Inside a prosthetic elbow, six M5 cap screws clamp the thin steel cup of a strain wave gear to an aluminium cheek, and something has to lie between their heads and the cup's boss. The boss is 27.2 mm across with a 10 mm bore, and the screws sit on a 19 mm circle and are tightened to 8 N m, about 8 kN each. Two 3 mm coiled pins on a 21.5 mm circle, 30° round from a screw, end 0.1 mm below the boss's face and must not creep out into the gear; up to 3 mm of height is free under the heads, and ten pieces are needed a year.

Six separate washers would turn with the screws. Plain M5 ones, 10 mm across, don't fit side by side on screws 9.5 mm apart, and narrow 9 mm ones would lap each pin by only 0.6 mm on two sides. One ring does both jobs: it spans the boss from the 10 mm bore to 27.2 mm, and its solid parts between the screw holes lie over both pins and shut them in.

I cut it by laser from 1 mm stainless 304 sheet and tumble it, so no burr holds it off the boss or drops into the gear's grease. The six holes are 5.5 mm, which leaves 4 mm of metal between neighbours. At 1 mm it costs the screws little of their thread in the cheek. The heads now rub on the ring during tightening, and not on the gear's cup.

CAD program (CadQuery, mm):

```python
"""Elbow cup washer."""

import cadquery as cq

CLEAR = {2: 2.2, 2.5: 2.7, 3: 3.4, 4: 4.5, 5: 5.5}
GEAR_17 = dict(boss=27.2, bore=10, boss_pcd=19, boss_screw=5)
CUP_WASHER_T = 1

g = GEAR_17

washer = (
    cq.Workplane("XY")
    .circle(g["boss"] / 2)
    .circle(g["bore"] / 2)
    .extrude(CUP_WASHER_T)
    .faces(">Z")
    .workplane(origin=(0, 0, CUP_WASHER_T))
    .polarArray(g["boss_pcd"] / 2, 0, 360, 6)
    .hole(CLEAR[g["boss_screw"]])
)

result = washer
```
